- Clamps a pair of angular-contact bearings into the housing at the end of a ball screw.
- Datum: the screw's axis and the housing flange's face.
- Flange: 90 mm across, four M6 screws on a 76 mm circle, at 45° to the vertical.
- The bearings' outer rings, 47 mm across, stand 0.3 mm proud of the flange.
- A 32 mm lock nut turns in the middle.
- The plate behind has an open notch, 28 mm wide, running up from the bearing's bore to the plate's top: 65.9 mm above the axis on the feed slide's two plates, 92 mm on the cross slide's two; fingers must be kept out.
- Other parts start 65.9 mm above the axis; a coupling turns 13 mm in front of the flange.
- Thrust: up to 4.3 kN outward.
- Needed: 160 a year.

The cap must press on the bearing and not on the flange, so it is flat, and the 0.3 mm of standing ring takes the clamping force. A 40 mm hole clears the turning nut by 4 mm all round and still covers 3.5 mm of the outer ring.

Laser-cut S235, 6.35 mm thick, carries the thrust. Each screw takes 1.1 kN, about 16 mm outside the ring's pressure line. That is roughly 17 N m on a 37 mm width, or 70 MPa. Tightening asks more, since the cap hangs free of the flange: the usual 10 N m would pull about 9 kN in each screw and bend the cap at some 580 MPa, far past the 235 MPa at which S235 yields. So the screws get only 2.5 N m, with thread lock. That gives about 2.1 kN each, 8.3 kN in all, which holds the ring against the 4.3 kN at some 135 MPa. In front, 6.3 mm remains to the coupling.

The round part matches the 90 mm flange. A tongue 44 mm wide reaches up to 63 mm, across the 28 mm notch and just short of the parts above. On the feed slide, cutting it in one with the cap saves a separate finger guard. On the cross slide the tongue falls short: the notch runs on to 92 mm, and 29 mm of it stays open to fingers. A longer tongue would strike the parts above on the feed slide. So the designer of the cross slide's two plates is asked to leave the notch out of them. It only lets the ball screw drop in from above, and the screw, 25 mm thick, also passes endways through the plate's 60 mm bore. It goes into the right plate first; the left plate, whose bracket is screwed down last, is then slipped over the other end. The cap stays the same for all four plates. Until those two notches are gone, the cap alone doesn't keep fingers out there. The four 6.6 mm holes are drilled in a jig, and the piece is blackened.

The model, in build123d:

```python
"""Screw cap. Its tongue covers the plate's notch up to 63 above the screw's axis.

y is up; z = 0 lies on the bearing's outer ring, 0.3 in front of the housing flange's face.
"""

import math
from build123d import *

def grid(xs, ys, z=0):
    return [(x, y, z) for x in xs for y in ys]


def pair(pitch, middle=0):
    return (middle - pitch / 2, middle + pitch / 2)


def square(circle, z=0, x=0, y=0):
    """Four points on a bolt circle."""
    return grid(pair(circle / math.sqrt(2), x), pair(circle / math.sqrt(2), y), z)


T6 = 6.35
CLEAR = {3: 3.4, 4: 4.5, 5: 5.5, 6: 6.6, 8: 9, 10: 11, 12: 13.5}
UP = (0, 0, 1)
DOWN = (0, 0, -1)
SCREW_HOUSING = 90
SCREW_BOLTS = 76
CAP_TONGUE = (44, 63)


def on(point, way=UP, x=None):
    """A place whose z axis points along way."""
    return Plane(point, x_dir=x, z_dir=way).location


def boss(d, length, way, points, mode=Mode.ADD):
    with Locations(*[on(p, way) for p in points]):
        Cylinder(d / 2, length, align=(Align.CENTER, Align.CENTER, Align.MIN), mode=mode)


def holes(d, depth, face, points):
    """Holes from points on a face that looks along face."""
    boss(d, depth, -Vector(face), points, Mode.SUBTRACT)


with BuildPart() as p:
    with BuildSketch():
        Circle(SCREW_HOUSING / 2)
        Rectangle(*CAP_TONGUE, align=(Align.CENTER, Align.MIN))
    extrude(amount=T6)
    holes(40, T6, DOWN, [(0, 0, 0)])
    holes(CLEAR[6], T6, DOWN, square(SCREW_BOLTS))

result = p.part
```
